- This pin is the axis on which a wheel-carrying arm rocks a few degrees under a floor robot.
- Measured from the pin's middle: two fixed blocks, each 12 wide, centred 39 to either side, so their outer faces are 90 apart.
- Each block holds a flanged plastic bush, bore 8, 10 long, with its flange toward the middle.
- Between the flanges sits the arm's hub, 63.4 long, bore 8.
- The wheel turns 52 from the middle on one side; nothing may reach it.
- Worst load: 940 N at the block nearer the wheel and 280 N the opposite way at the other.
- It must come out with hand tools when the arm is serviced.
- Floor dust and wet cleaning. 600 a year.

Wet dust and plastic bushes call for a smooth pin that doesn't rust, so it is turned from 303 stainless and ground through to 7.96, giving 0.04 of clearance in an 8 mm bore.

The worst bending comes from 940 N acting in the middle of a bush, 5.3 from the hub's face. That is 5 N m, or about 100 MPa in this diameter, which 303 carries without hardening.

A head or a thread would add work and need access from one side. Instead each end has a groove, 6 across and 0.75 wide, for a standard snap clip. The grooves start 45.3 from the middle, which leaves 0.3 between clip and block. Beyond each groove stands a land of 2.25, so the clip can't break out the edge. The length comes to 96.6, and the end near the wheel stays 3.7 clear of it. Both ends have a 0.6 chamfer to enter the bushes.

The part in FreeCAD (millimetres):

```python
"""Pivot pin."""

import FreeCAD as App
import Part
from FreeCAD import Vector

PIVOT_X = (57, 135)
PIVOT_D = 8
PIVOT_FLOAT = 0.3
PIVOT_BLOCK = (12, 50, 20)
CLIP_D, CLIP_W, CLIP_LAND = 6, 0.75, 2.25  # groove to DIN 6799


def turned(profile):
    """The half section (r, z) of a round piece."""
    points = [Vector(r, 0, z) for r, z in profile]
    return Part.Face(Part.makePolygon(points + points[:1]))


def both_ways(half):
    return [(r, -z) for r, z in half[::-1]] + half


CLIP_AT = (PIVOT_X[1] - PIVOT_X[0] + PIVOT_BLOCK[0]) / 2 + PIVOT_FLOAT
PIVOT_PIN_L = 2 * (CLIP_AT + CLIP_W + CLIP_LAND)
PIN_R = PIVOT_D / 2 - 0.02
PIVOT_PIN_HALF = [(PIN_R, CLIP_AT), (CLIP_D / 2, CLIP_AT), (CLIP_D / 2, CLIP_AT + CLIP_W), (PIN_R, CLIP_AT + CLIP_W), (PIN_R, PIVOT_PIN_L / 2 - 0.6), (PIN_R - 0.6, PIVOT_PIN_L / 2),
                  (0, PIVOT_PIN_L / 2)]


def make_pivot_pin():
    return turned(both_ways(PIVOT_PIN_HALF)).revolve(Vector(0, 0, 0), Vector(0, 0, 1), 360)


result = make_pivot_pin()
Part.show(result)
```
